A parachute cord, 3 mm thick, lies along the outside of a drone's deck. This part covers its first stretch on the right side and keeps the wind off it. When the parachute opens, the cord pulls upwards and must tear the part away.

Datum: the fuselage's nose on the thrust line; x aft, y right, z up. The deck's section here is a superellipse of exponent 3.2, 83 mm high and 117 mm in half width, which narrows by 0.052 mm per mm of height. The cord's line on it runs from y = 89.1, z = 68.3 at x = 256 to y = 86.6, z = 69.8 at x = 307.

The cord starts in the eye of a metal plate, 4 mm above the deck. That plate's rear face is at x = 254. The next cover begins at x = 308.5. Air passes at up to 50 m/s. We build 200 aircraft a year.

The underside has to follow a doubly curved deck along a slanting line, and only 200 are needed, so I print it in PA12 powder, without a mould.

It runs from x = 256 to 307.5, which leaves 2 mm to the plate and 1 mm to the next cover. The tunnel is open at both ends. Its roof is 5.6 mm above the deck, because the cord leaves the eye with its top at 4 + 1.5 = 5.5 mm. The tunnel is about 6 mm wide at the deck.

Outside, two ridges 8.5 mm high flank a shallow valley, with 1.7 mm of material over the cord. The whole is about 22 mm wide and slopes down to thin edges. Two feet, 1.3 mm thick, widen the front end, where the air meets it first.

The underside stands 0.2 mm off the deck, and the feet 0.5 mm. That gap takes a soft adhesive such as silicone, which holds against the wind but peels under the cord's pull.

The part in CadQuery (millimetres):

```python
"""Right riser cap."""

import math
import cadquery as cq

HULL = [  # x, half width, keel depth, crown height
    (-46, 77, 86, 69), (0, 88, 104, 73), (60, 100, 124, 77), (130, 109, 137, 80), (270, 117, 141, 83), (470, 116, 137, 82),
    (670, 110, 132, 77), (870, 100, 122, 72), (1070, 79, 92, 66), (1190, 61, 65, 63), (1290, 42, 40, 59), (1380, 21.5, 13, 51)]
HULL_STEP = 46  # between its sections
FULL_DECK, FULL_BELLY = 3.2, 2.2  # how square the section is: 2 is an ellipse
HULL_DRAFT = 3  # the sides lean in from the seam
RISER_LINE = [(244, 44), (400, 40.5), (550, 41), (720, 46)]  # x, degrees round from the crown
RISER_JOINT = 308
RISER_HALF = 5.4
CHAINPLATE_X = 250
CHAINPLATE = (24, 4)


def smooth(rows, x):
    """The rows' values at x, on curves that pass through them and never overshoot."""
    k = min(max(sum(r[0] <= x for r in rows) - 1, 0), len(rows) - 2)
    rates = [[(v - u) / (b[0] - a[0]) for u, v in zip(a[1:], b[1:])] for a, b in zip(rows, rows[1:])]
    slopes = [rates[0], *([2 * p * q / (p + q) if p * q > 0 else 0 for p, q in zip(a, b)] for a, b in zip(rates, rates[1:])), rates[-1]]
    h = rows[k + 1][0] - rows[k][0]
    t = (x - rows[k][0]) / h
    return [(1 + 2 * t) * (1 - t) ** 2 * a + t * (1 - t) ** 2 * h * p + t * t * (3 - 2 * t) * b + t * t * (t - 1) * h * q
            for a, b, p, q in zip(rows[k][1:], rows[k + 1][1:], slopes[k], slopes[k + 1])]


def curve(points):
    return cq.Edge.makeSpline(points, parameters=list(range(len(points))), scale=False)


def closed(edges):
    """A wire through the edges in turn, with straight lines over the gaps."""
    path = []
    for a, b in zip(edges, edges[1:] + edges[:1]):
        path.append(a)
        start, end = a.endPoint(), b.startPoint()
        if (end - start).Length > 1e-5:
            path.append(cq.Edge.makeLine(start, end))
    return cq.Wire.assembleEdges(path)


def hull_surface(x, angle):
    """The skin at x, so many degrees round from the crown toward the right wing."""
    half, keel, crown = smooth(HULL, x)
    s, c = math.sin(math.radians(angle)), math.cos(math.radians(angle))
    full, high = (FULL_DECK, crown) if c > 0 else (FULL_BELLY, keel)
    r = (abs(s) ** full + abs(c) ** full) ** (-1 / full)
    z = high * r * c
    return cq.Vector(x, (half - abs(z) * math.tan(math.radians(HULL_DRAFT))) * r * s, z)


def hull_normal(x, angle):
    along = hull_surface(x + 1, angle) - hull_surface(x - 1, angle)
    return along.cross(hull_surface(x, angle + 0.05) - hull_surface(x, angle - 0.05)).normalized()


def hull_point(x, angle, out=0.0):
    n = hull_normal(x, angle)
    return hull_surface(x, angle) + cq.Vector(0, n.y, n.z) * (out / (1 - n.x ** 2))


def arch(x, out):
    """Points over the deck, from the left seam to the right."""
    points = [hull_point(x, 7.5 * k, out) for k in range(-12, 13)]
    return [cq.Vector(p.x, p.y, 0) if k in (0, 24) else p for k, p in enumerate(points)]


def deck(outer, inner):
    """The upper half of the fuselage: a shell between two offsets."""
    return cq.Solid.makeLoft([
        closed([curve(arch(x, outer)), curve(arch(x, inner)[::-1])])
        for x in range(HULL[0][0], HULL[-1][0] + 1, HULL_STEP)])


ANCHOR_PAD_X = CHAINPLATE_X + CHAINPLATE[1]


def riser_section(x, height, tunnel):
    """Two ridges over a tunnel for the riser."""
    def at(share, out):
        return hull_point(x, smooth(RISER_LINE, x)[0] + share * RISER_HALF, out)
    ridge = [(1, 1.5), (0.85, height - 2), (0.5, height), (0.2, height - 0.3), (0, height - 1.2)]
    ridges = [curve([at(-s, h) for s, h in ridge]), curve([at(s, h) for s, h in ridge[::-1]])]
    feet = [curve([at(s, 0.2) for s in shares]) for shares in ((1, 0.65, 0.28), (-0.28, -0.65, -1))]
    return closed([*ridges, feet[0], cq.Edge.makeLine(at(0.22, tunnel), at(-0.22, tunnel)), feet[1]])


x0, x1 = ANCHOR_PAD_X + 2, RISER_JOINT - 0.5
part = cq.Workplane(obj=cq.Solid.makeLoft([riser_section(x0 + (x1 - x0) * k / 3, 8.5, 5.6) for k in range(4)]))
skin = cq.Workplane(obj=deck(1.8, 0.5))
for side in (-1, 1):  # feet at its front
    corners = [hull_surface(x, smooth(RISER_LINE, x)[0] + side * share * RISER_HALF) for x, share in ((x0 + 0.5, 0.7), (x0 + 0.5, 1.5), (x0 + 6, 1.5), (x0 + 16, 0.7))]
    foot = cq.Workplane("XY").polyline([(p.x, p.y) for p in corners]).close().extrude(100)
    part = part.union(skin.intersect(foot))

result = part
```
